A chain hoist's pocket wheel, 140 mm in diameter, turns between two 12 mm steel side plates that stand 74 mm apart. Only one of these is held by the machine; this part must join the other to it and cover the wheel against rain and fingers. Seen from the side, the plates have a radius of 90 mm about the shaft and straight edges going down from there. The wheel is put in from below. After it comes a block 180 mm wide, which fills the space between the plates and whose top face ends 85 mm below the shaft. The chain pulls with up to 2.1 kN, half of it on each plate. Twelve are built a year, for use outdoors.

The job is to tie two plates together and to roof the wheel, with the underside left open. One strip bent into an arch does all of it.

The strip is S235, 4 mm thick and 74 mm wide, laser-cut to a length of about 408 mm and rolled to an inside radius of 74 mm, with straight legs. That clears the wheel by 4 mm all round and leaves 148 mm between the legs, so the 140 mm wheel passes from below. The outside radius of 78 mm lies 12 mm inside the plates' edges, which gives room for a fillet weld along both sides.

The legs end 84.5 mm below the shaft, half a millimetre short of the block, so that the block seats without catching. The loose plate's share of the pull, about 1 kN, spreads over more than 400 mm of weld.

CAD program (build123d, mm):

```python
"""Hoist hood."""

from build123d import *

CHEEK_IN = 37
HOOD_R = 74
HOOD_T = 4
GUIDE_Z = -100
GUIDE_T = 15

leg = -GUIDE_Z - GUIDE_T - 0.5
with BuildPart() as part:
    with BuildSketch():
        Circle(HOOD_R + HOOD_T)
        Rectangle(2 * (HOOD_R + HOOD_T), leg, align=(Align.CENTER, Align.MAX))
        Circle(HOOD_R, mode=Mode.SUBTRACT)
        Rectangle(2 * HOOD_R, leg, align=(Align.CENTER, Align.MAX), mode=Mode.SUBTRACT)
    extrude(amount=CHEEK_IN, both=True)

result = part.part
```
